A thrust bearing sits in a steel sleeve at the drive end of a ball screw. This part clamps its outer ring.
- Bearing outer ring: 34 mm outside, 25 mm bore at the face.
- Sleeve: M38 x 1 inside thread, 6.5 mm of full thread. The sleeve's front face is 8 mm in front of the bearing, and a motor mount passes over it, so this part may not stand proud of it.
- Inside it a lock nut of 22 mm diameter turns with the screw at up to 3,000 rpm.
- Load: 2 kN in work, 9 kN when the carriage hits its far stop.
- It must come out from the front for a bearing change.
- Indoors; 1,500 needed a year.

A plain threaded ring does this, turned from free-cutting steel 11SMnPb30 and zinc plated. It is 8 mm thick, so it ends flush with the sleeve.

The 26 mm bore leaves 2 mm all round the lock nut and still covers the bearing's outer ring from 26 mm outward. About 5.8 mm of thread engages after the front chamfer. At 9 kN that is roughly 9,000 / (π x 37.4 x 5.8 x 0.5) = 26 MPa in shear, so the thread needs no more length.

A hexagon or outside slots can't be reached inside the sleeve. Four holes of 2.5 mm, 4 mm deep, take a pin wrench from the front instead. Their 31.5 mm circle leaves 1.5 mm to the bore and about as much to the root of the thread.

CAD program (build123d, mm):

```python
"""Bearing ring."""

import functools
from build123d import *

EDGE = 0.3  # broken edges and the mouths of holes
LEAD_IN = 0.5
FINE_PITCH = 1
RING_THREAD, RING_BORE, RING_PIN_CIRCLE, PIN_HOLE_D = 38, 26, 31.5, 2.5
RING_T = 8
PIN_HOLE_DEPTH = 4
HANGING = (Align.CENTER, Align.CENTER, Align.MAX)


def half_section(*points):
    """A face through (radius, z) points, to be revolved about z."""
    with BuildSketch(Plane.XZ) as section:
        with BuildLine():
            Polyline(*points, close=True)
        make_face()
    return section.sketch


@functools.cache
def seat(d, depth, lead=LEAD_IN):
    """A flat-bottomed bore with a lead-in; the mouth is at z = 0."""
    with BuildPart() as bore:
        revolve(half_section((0, 0), (d / 2 + lead, 0), (d / 2, -lead), (d / 2, -depth), (0, -depth)), Axis.Z)
    return bore.part


THREAD_CHAMFER = 0.7 * FINE_PITCH
thread = RING_THREAD
bore = RING_BORE
thickness = RING_T
pin_circle = RING_PIN_CIRCLE

with BuildPart() as ring:
    Cylinder(thread / 2, thickness, align=HANGING)
    chamfer(ring.edges().filter_by(GeomType.CIRCLE), THREAD_CHAMFER)
    add(seat(bore, thickness, EDGE), mode=Mode.SUBTRACT)
    with PolarLocations(pin_circle / 2, 4):
        add(seat(PIN_HOLE_D, PIN_HOLE_DEPTH, EDGE), mode=Mode.SUBTRACT)

result = ring.part
```
